The robot's right hand is a clenched fist in two halves, and this is the front one. Datum: the forearm's axis; z up it, x toward the robot's left, y rearward from the joint between the halves.

- The forearm's cuff ends at z -47. Below it comes a six-sided wrist, 17 mm over its corners in x and 14 mm in y, and then a flange, about 22 x 18 mm, from z -48.9 to -50.5. The fist has to hang on this flange and not turn.
- The rear half's rim spans x -19.8 to 13.5, down to z -76. A hole for a gripped bar passes through it, x -4.7 to 7.1, z -65 to -52.8.
- A 2.2 x 8 mm tapping screw comes from the rear at x -11.2, z -57. Its socket is 4.8 mm wide and 1 mm deep.
- The fist strikes a plastic opponent at up to 1.6 m/s.
- 60,000 a year.

The flange does the holding. This half has a 1.8 mm wall across its top, with a notch that fits the six-sided wrist. Once the two halves are closed, that wall lies above the flange, so the fist can't pull off, and the six sides keep it from turning. One screw is then enough.

Its boss stands between the grip hole and the edge of the hand, is 4.5 mm wide at its end, and enters the rear half by 1 mm to line the halves up.

The shell is ABS, 1.8 mm thick and about 17 mm deep, moulded hollow to keep the swinging arm light. Palm and fingers are drafted blocks with rounded edges, which suits both the mould and a toy that hits things. The inner finger is only half as deep, so it shows as a step. The thumb is on this half alone, and is cored from behind so that it doesn't sink. Fine grooves part the fingers.

Round the front mouth of the grip hole, the chamfer is only 1.2 mm at 45 degrees, which leaves 1.7 mm between itself and the hollow. One about 2.6 mm wide and 3.2 mm deep would leave only 0.6 mm: a weak line in a fist that strikes, and a neck through which the wall of the hole has to fill. The groove that starts at this mouth begins inside the hole, so that no sill is left across its end.

The part in FreeCAD (millimetres):

```python
"""Right fist front."""

import math
import FreeCAD as App
import Part
from FreeCAD import Vector

WALL = 1.8  # outer shells
DRAFT = 1
CORE_DRAFT = 0.6  # ribs, bosses and bores
FRONT = -1  # the side of the parting, along y
SIDES = (1, -1)  # the robot's left and right, along x
PILOT = {2.2: 1.8}  # tapping screw: its hole
SPIGOT = 1  # a screw boss enters its mate so far
LOWER_CUFF = (-47, -32)
WRIST = [(4.5, 7), (8.5, 0), (4.5, -7)]
PALM = [(19.8, -38), (19.6, -67.4), (6.4, -68), (-12.2, -59), (-14.4, -38)]
OUTER_FINGER = [(17.6, -56), (17.4, -68.2), (9.4, -73), (-2, -73.8), (-11.6, -70.4), (-12.6, -56)]
INNER_FINGER = [(19.3, -56), (19.2, -69), (10.4, -74.8), (-1.6, -76), (-12.2, -72), (-13.2, -56)]
KNUCKLES = [((-1, -73.7), (-0.6, -75.8)), ((10.2, -72.5), (11.2, -74.2))]  # creases of the outer and of the inner finger
CREASES = [[(4.8, -62), (11, -63.9), (18.4, -65.6)], [(9.6, -63.6), (14.4, -70.4)]]  # from the grip to the knuckles
THUMB = [(-6, -40), (-8.4, -60), (-12, -64.8), (-17.2, -62.6), (-17.6, -53), (-14, -40)]
THUMB_HOLLOW = [(-13.4, -49), (-13.4, -61.8), (-15.8, -61), (-16.1, -53.4), (-15.1, -49)]
GRIP = [(-6, -53.2), (0.2, -52.8), (5.4, -61.8), (0.4, -65), (-5, -64.2), (-7.2, -58.6)]
FIST_Y, FIST_SCREW = 16.8, (11.2, -57)


def tan(degrees):
    return math.tan(math.radians(degrees))


def polar(radius, degrees):
    return radius * math.cos(math.radians(degrees)), radius * math.sin(math.radians(degrees))


def bearing(a, b):
    return math.degrees(math.atan2(b[1] - a[1], b[0] - a[0]))


def rect(u0, u1, v0, v1):
    return [(u0, v0), (u1, v0), (u1, v1), (u0, v1)]


def both(half):
    return half + [(-x, y) for x, y in half[::-1]]


def inset(outline, by):
    """The outline with every edge moved inward."""
    ring = list(zip(outline, outline[1:] + outline[:1]))
    way = math.copysign(1, sum(a[0] * b[1] - b[0] * a[1] for a, b in ring))
    normals = [polar(way, bearing(a, b) + 90) for a, b in ring]
    return [tuple(p[k] + by * (m[k] + n[k]) / (1 + m[0] * n[0] + m[1] * n[1]) for k in (0, 1)) for p, m, n in zip(outline, normals[-1:] + normals, normals)]


def stroke(line, wide):
    """The outline of a band along a line of points."""
    normals = [polar(1, bearing(a, b) + 90) for a, b in zip(line, line[1:])]
    mitres = [[(m[k] + n[k]) / (1 + m[0] * n[0] + m[1] * n[1]) for k in (0, 1)] for m, n in zip(normals[:1] + normals, normals + normals[-1:])]
    left, right = ([(x + s * u * wide / 2, y + s * v * wide / 2) for (x, y), (u, v) in zip(line, mitres)] for s in SIDES)
    return left + right[::-1]


def rounded(outline, radius, y):
    """The outline as a wire square to the y axis, with round corners."""
    corners = [Vector(x, y, z) for x, z in outline]
    arcs = []
    for a, p, b in zip(corners[-1:] + corners, corners, corners[1:] + corners[:1]):
        u, v = (a - p).normalize(), (b - p).normalize()
        half = u.getAngle(v) / 2
        setback = radius / math.tan(half)
        middle = (u + v).normalize() * (radius / math.sin(half) - radius)
        arcs.append((p + u * setback, p + middle, p + v * setback))
    edges = []
    for arc, following in zip(arcs, arcs[1:] + arcs[:1]):
        edges.append(Part.Arc(*arc).toShape())
        edges.append(Part.LineSegment(arc[2], following[0]).toShape())
    return Part.Wire(edges)


def prism(outline, root, tip, draft=DRAFT):
    """A drafted extrusion along y: the outline holds at the root, and narrows toward the tip."""
    levels = [(root, 0), (tip, abs(tip - root) * tan(draft))]
    a, b = [[Vector(x, y, z) for x, z in inset(outline, by)] for y, by in levels]
    sides = [[a[k - 1], a[k], b[k], b[k - 1]] for k in range(len(outline))]
    faces = [Part.Face(Part.makePolygon(corners + corners[:1])) for corners in [a, b] + sides]
    return Part.Solid(Part.Shell(faces))


def rod(centre, root, tip, d, draft=CORE_DRAFT):
    """A round boss or hole toward the front, d across at the root, which narrows toward the tip."""
    length = abs(tip - root)
    base, direction = Vector(centre[0], root, centre[1]), Vector(0, FRONT, 0)
    if draft:
        return Part.makeCone(d / 2, d / 2 - length * tan(draft), length, base, direction)
    return Part.makeCylinder(d / 2, length, base, direction)


def pillow(outline, deep, corner, edge, wall=0):
    """A drafted block with round corners and edges, which stands on the parting. With wall: the room inside it."""
    outline, deep, corner = inset(outline, wall), deep - wall, corner - wall
    by = deep * tan(DRAFT)
    block = Part.makeLoft([rounded(outline, corner, 0), rounded(inset(outline, by), corner - by, FRONT * deep)], True, True)
    if edge > wall:
        end = min(block.Faces, key=lambda f: f.CenterOfMass.y)
        block = block.makeFillet(edge - wall, end.Edges)
    return block


def screw_post(at, d, meet, root):
    """The boss in a front shell that a screw cuts its thread in."""
    return rod(at, meet + SPIGOT, root, 2 * d + 0.2, -CORE_DRAFT)


def screw_spigot(at, d, meet):
    """The end of that boss, where it stands out of the parting."""
    return rod(at, meet + SPIGOT, meet - 0.5, 2 * d + 0.1, 0)


def screw_pilot(at, d, meet, deep=7.4):
    return rod(at, meet + SPIGOT, meet + SPIGOT - deep, PILOT[d], 0)


def fist_body(wall=0):
    """The front half of the left fist; with wall, the room inside."""
    palm = pillow(PALM, FIST_Y, 5.4, 4.6, wall)
    outer = pillow(OUTER_FINGER, FIST_Y - 0.4, 5, 1.8, wall)
    inner = pillow(INNER_FINGER, FIST_Y / 2, 5, 1.4, wall)
    body = palm.multiFuse([outer, inner]).removeSplitter()
    if not wall:
        body = body.fuse(pillow(THUMB, FIST_Y + 0.3, 3.4, 2.6)).removeSplitter()
    cuff = prism(rect(-30, 30, LOWER_CUFF[0] - wall, -30), 0, 20 * FRONT, -CORE_DRAFT)
    return body.cut([fist_grip(wall), cuff])


def fist_grip(wall=0):
    """The hole that the fingers close round, with its chamfer."""
    levels = [(0, 0), (FIST_Y - 1.2, 0.25), (FIST_Y + 1, 0.35 if wall else 2.45)]  # 1.2 at 45 degrees: a larger one comes too near the hollow's corner
    rings = [rounded(inset(GRIP, -wall - by), 2 + wall + by, FRONT * y) for y, by in levels]
    return Part.makeLoft(rings, True, True)


def wrist_notch():
    corners = [Vector(x, y, LOWER_CUFF[0] - WALL - 1) for x, y in inset(both(WRIST), -0.1)]
    return Part.Face(Part.makePolygon(corners + corners[:1])).extrude(Vector(0, 0, WALL + 2))


def fist_shell(boss):
    shell = fist_body()
    shell = shell.cut([rod(at, y * FRONT, end * FRONT, 0.9, -DRAFT) for creases in KNUCKLES for at, y, end in zip(creases, (FIST_Y / 2 - 0.2, 0), (20, 9))])
    shell = shell.cut([prism(stroke(line, 0.7), (FIST_Y - 0.8) * FRONT, (FIST_Y + 1) * FRONT, -10) for line in CREASES])
    return shell.cut([fist_body(WALL).cut(boss), wrist_notch()])


def thumb_hollow():
    return prism(THUMB_HOLLOW, 0, 2.4 - FIST_Y)


def make_left_fist_front():
    fist = fist_shell(screw_post(FIST_SCREW, 2.2, 0, -FIST_Y))
    fist = fist.fuse(screw_spigot(FIST_SCREW, 2.2, 0)).removeSplitter()
    return fist.cut([screw_pilot(FIST_SCREW, 2.2, 0), thumb_hollow()])


part = make_left_fist_front()

result = part.mirror(Vector(0, 0, 0), Vector(1, 0, 0))
Part.show(result)
```
